Design the lower half of an exoskeleton's left thigh, which houses the knee drive and sets the thigh's length. Datum: knee axis, x backward, y up, z outward from the inner face.

Knee drive, all on the axis, with angles from x toward y:
- Bearing outer ring, 76 mm, seated to z = 2. Its 88 mm clamp ring stops 0.1 mm short of z = 0, so that it clamps the bearing, and carries the knee's stop lug at 135°. It has eight M2.5 screws on an 83 mm circle, the first at 22.5°, and two 3 mm dowels on 82, at 90° and 180°.
- Gear cup: needs a 54 mm bore.
- Gear ring, 70 mm, on a face at z = 14, with sixteen M3 screws on 62, the first at 0°.
- Motor cap on z = 17, with four M2 screws on 78.5, the first at 69°.

Upper half: it ends 270 mm below the hip. Its channel, 20 mm wide, spans z = 5 to 17 at x = -36, up to 125 mm below the hip. Two M5 screws cross it, 200 and 240 mm below the hip. Hip to knee must be 380 to 440 mm in steps of 10.

A 1.4 mm cover wraps the outer 7 mm, with small screws in the edges. The upper half's own cover slides over the front edge, through the whole thickness, with its inside at x = -51.6. Bending reaches 107 N m fore and aft and 55 N m sideways. Ten a year.

The link must hold a gear accurately and still slide. I mill it in one piece from 7075, so that the bearing seat, cup bore and gear seat share an axis, and paint it with the bores, seats, threads, tongue and the inner face under the clamp ring masked: the tongue has only 0.1 mm of play, and the ring needs its 0.1 mm gap to clamp the bearing.

At 380 mm the halves may just meet, so the body stops 380 - 270 = 110 mm above the knee. From there a tongue, 19.9 x 12 mm, runs up to 250 mm. At 440 mm it still has 80 mm in the channel. Two screws 40 mm apart and seven settings need eleven M5 holes at 10 mm pitch, 140 to 240 mm above the knee.

Between the halves the tongue works alone. Through a hole, 107 N m on about 780 mm³ gives 137 MPa, and 55 N m sideways on 358 mm³ adds 154. 7075-T6 yields at about 500. Its root is rounded to 3.5 mm at the two sides and underneath, at z = 5. There the full section already bears 135 + 115 = 250 MPa before the notch raises it, and from a sharp corner walking could start a crack. With the radius the notch raises it about 1.5 times, to some 375 MPa, which is below yield. Step after step 7075-T6 bears about 160 MPa, so walking may bend the root by up to 0.4 of these peaks, 43 N m fore and aft with 22 sideways. To make room for the radius, the body's end under the tongue stands back 4 mm, at 106 mm above the knee, so the upper half's channel floor clears it at 380 mm.

The head is 88 mm across, like the clamp ring. The outer 7 mm of the outline is set in by 1.7 mm for the cover and its play. A pocket in the neck saves weight and leaves a 2.5 mm floor.

The part in FreeCAD (millimetres):

```python
"""Left lower thigh link. The knee axis is at x = y = 0; the inner face lies at z = 14, so heights here are 14 mm more than the brief's."""

import math
import FreeCAD as App
import Part
from FreeCAD import Vector

THIGH = 420
INDEX = 10
HEAD_D = 88
CROSS_OD = 76
CROSS_W = 8
CROSS_Z = 8
CROSS_CLEAR_D = 71
RING_PCD = 83
RING_SCREWS = 8
DOWEL_PCD = 82
DOWEL_L = 8
KNEE_STOP = 135
SPLINE_Z = 28
SPLINE_D = 70
SPLINE_PCD = 62
SPLINE_SCREWS = 16
CUP_ROOM_D = 54
PIN_SEAT = {3: 2.99, 4: 3.98, 8: 7.97}
DOME_PCD = 78.5
KNEE_CAP_TURN = 204
LINK_Z = 14
SEAM_Z = 24
RIB_Z = 31
COVER_WALL = 1.4
PRINT_PLAY = 0.3
WAIST_FRONT, WAIST_BACK = -53, -19
WAIST_X = (WAIST_FRONT + WAIST_BACK) / 2
LOWER_END = 110
SLEEVE = COVER_WALL + PRINT_PLAY
TONGUE_W, TONGUE_L, TONGUE_Z, TONGUE_ROOT, THIGH_HOLES = 20, 140, 19, 3.5, 11
NECK_POCKET = [(-35, -38, 5), (-36, -88, 6), (0, -52, 5), (0, 0, -46)]
EDGE_SCREW_Z = 27.5
PITCH = {2: 0.4, 2.5: 0.45, 3: 0.5, 4: 0.7, 5: 0.8, 6: 1, 10: 1.5}
LEAD_IN = 0.4
UP, DOWN = Vector(0, 0, 1), Vector(0, 0, -1)


def polar(r, angle):
    return r * math.cos(math.radians(angle)), r * math.sin(math.radians(angle))


def circle_of(pcd, count, start=0):
    return [polar(pcd / 2, start + 360 * k / count) for k in range(count)]


def on_top(points, z):
    return [(Vector(x, y, z), DOWN) for x, y in points]


def from_below(points, z):
    return [(Vector(x, y, z), UP) for x, y in points]


def contour(circles, inset=0):
    """The face inside a line drawn taut anticlockwise round circles (x, y, r); a negative radius is a hollow."""
    rings = [(Vector(x, y, 0), r - inset) for x, y, r in circles]
    rings = rings[1:] + rings[:1]
    spans = []
    for (a, ra), (b, rb) in zip(rings[-1:] + rings[:-1], rings):
        way, lean = (b - a).normalize(), (ra - rb) / (b - a).Length
        out = way * lean + Vector(way.y, -way.x, 0) * math.sqrt(1 - lean ** 2)
        spans.append((a + out * ra, b + out * rb))
    edges = []
    for (start, end), (onward, _), (centre, r) in zip(spans, spans[1:] + spans[:1], rings):
        edges.append(Part.LineSegment(start, end).toShape())
        chord = onward - end
        if chord.Length > 1e-6:
            middle = centre + Vector(chord.y, -chord.x, 0).normalize() * r
            edges.append(Part.Arc(end, middle, onward).toShape())
    return Part.Face(Part.Wire(edges))


def slab(face, z0, z1):
    return face.translated(Vector(0, 0, z0)).extrude(Vector(0, 0, z1 - z0))


def disc(d, z0, z1):
    return Part.makeCylinder(d / 2, z1 - z0, Vector(0, 0, z0))


def drill(body, places, d, depth):
    """Holes at places (point, direction into the body)."""
    return body.cut([Part.makeCylinder(d / 2, depth, point, way) for point, way in places])


def tap(body, places, d, depth):
    """A blind thread, with its core hole three pitches deeper."""
    body = drill(body, places, d, depth)
    return drill(body, places, d - PITCH[d], depth + 3 * PITCH[d])


def countersink(body, places, d, mouth):
    return body.cut([Part.makeCone(mouth / 2, d / 2, (mouth - d) / 2, point, way) for point, way in places])


def seat(body, place, d, depth):
    """A bore with a lead-in."""
    body = drill(body, [place], d, depth)
    return countersink(body, [place], d, d + 2 * LEAD_IN)


RING_HOLES = circle_of(RING_PCD, RING_SCREWS, 22.5)
SPLINE_HOLES = circle_of(SPLINE_PCD, SPLINE_SCREWS)
CROSS_TOP = CROSS_Z + CROSS_W


def ring_dowels(lug):
    """Two dowels beside the stop lug take its blow, and let the ring go on one way only."""
    return [polar(DOWEL_PCD / 2, lug + side * 45) for side in (-1, 1)]


def thigh_face(inset=0):
    """The thigh's outline; the lower half's front edge stands back to slide in the upper cover."""
    front = WAIST_FRONT + SLEEVE
    outline = [(0, 0, HEAD_D / 2), (front + 150, -90, 150), (front + 150, 90 - THIGH, 150),
               (0, -THIGH, HEAD_D / 2), (WAIST_BACK + 80, 122 - THIGH, -80), (WAIST_BACK + 80, -122, -80)]
    return contour(outline, inset).translated(Vector(0, THIGH, 0))


def edge_screws(inset=0):
    """Where the cover's screws stand on the thigh's edge: round its head, and along its waist."""
    radial = []
    for a in (225, 315):
        x, y = polar(1, a)
        r = HEAD_D / 2 - inset
        radial.append((Vector(r * x, r * y, EDGE_SCREW_Z), Vector(-x, -y, 0)))
    lines = [e for e in thigh_face(inset).Edges if isinstance(e.Curve, (Part.Line, Part.LineSegment))]
    head_front = Part.Vertex(-HEAD_D / 2, 0, 0)
    slant = min(lines, key=lambda e: e.distToShape(head_front)[0])
    way = (slant.Vertexes[1].Point - slant.Vertexes[0].Point).normalize()
    way = way * math.copysign(1, way.y)
    return radial, [(slant.CenterOfMass + Vector(0, 0, EDGE_SCREW_Z), Vector(way.y, -way.x, 0))]


def gear_head(body):
    """The seats of a drive in the head of a thigh link, and the threads for its cover."""
    body = seat(body, (Vector(0, 0, LINK_Z), UP), CROSS_OD, CROSS_TOP - LINK_Z)
    body = body.cut(disc(CROSS_CLEAR_D, LINK_Z, CROSS_TOP + 2.5))
    body = body.cut(disc(CUP_ROOM_D, LINK_Z, RIB_Z))
    body = seat(body, (Vector(0, 0, RIB_Z), DOWN), SPLINE_D + 0.02, RIB_Z - SPLINE_Z)
    body = tap(body, on_top(SPLINE_HOLES, SPLINE_Z), 3, 5.5)
    body = tap(body, from_below(RING_HOLES, LINK_Z), 2.5, 6.5)
    body = drill(body, from_below(ring_dowels(KNEE_STOP), LINK_Z), PIN_SEAT[3], DOWEL_L / 2)
    body = tap(body, on_top(circle_of(DOME_PCD, 4, 45 + KNEE_CAP_TURN), RIB_Z), 2, 5.2)
    radial, straight = edge_screws(COVER_WALL)
    body = tap(body, radial, 2, 4.2)
    return tap(body, straight, 2, 6)


link = slab(thigh_face(), LINK_Z, SEAM_Z)
link = link.makeChamfer(LEAD_IN, [e for e in link.Edges if abs(e.CenterOfMass.z - LINK_Z) < 1e-4])
link = link.fuse(slab(thigh_face(COVER_WALL + PRINT_PLAY), SEAM_Z, RIB_Z)).removeSplitter()
link = link.cut(Part.makeBox(2 * THIGH, 2 * THIGH, 2 * RIB_Z, Vector(-THIGH, LOWER_END, 0)))

tongue_y = LOWER_END + TONGUE_L / 2 - 5
dx, dy = (TONGUE_W - 0.1) / 2 - 6, (TONGUE_L + 10) / 2 - 6
tongue = contour([(WAIST_X + i * dx, tongue_y + j * dy, 6) for i, j in ((-1, -1), (1, -1), (1, 1), (-1, 1))])
link = link.fuse(slab(tongue, TONGUE_Z, RIB_Z)).removeSplitter()

end = LOWER_END - 0.5  # under the tongue the body stands back, so that the root's radius clears the upper half
under = contour([(end, TONGUE_Z - TONGUE_ROOT, TONGUE_ROOT), (end - TONGUE_ROOT, LINK_Z - 1, 0), (LOWER_END + 1, LINK_Z - 1, 0), (LOWER_END + 1, TONGUE_Z, 0)])
under.Placement = App.Placement(Vector(-HEAD_D, 0, 0), App.Rotation(Vector(1, 1, 1), 120))  # x along y, y along z
link = link.cut(under.extrude(Vector(2 * HEAD_D, 0, 0))).removeSplitter()

roots = [e for e in link.Edges
         if abs(e.tangentAt(e.FirstParameter).z) > 0.999
         and abs(e.CenterOfMass.y - LOWER_END) < 0.01 and abs(e.CenterOfMass.x - WAIST_X) < TONGUE_W / 2]
link = link.makeFillet(TONGUE_ROOT, roots)

link = link.cut(slab(contour([(x, -y, r) for x, y, r in NECK_POCKET[::-1]]), LINK_Z + 2.5, RIB_Z))
link = gear_head(link)
link = drill(link, on_top([(WAIST_X, LOWER_END + TONGUE_L - (k + 1) * INDEX) for k in range(THIGH_HOLES)], RIB_Z), 5, RIB_Z)

result = link
Part.show(result)
```
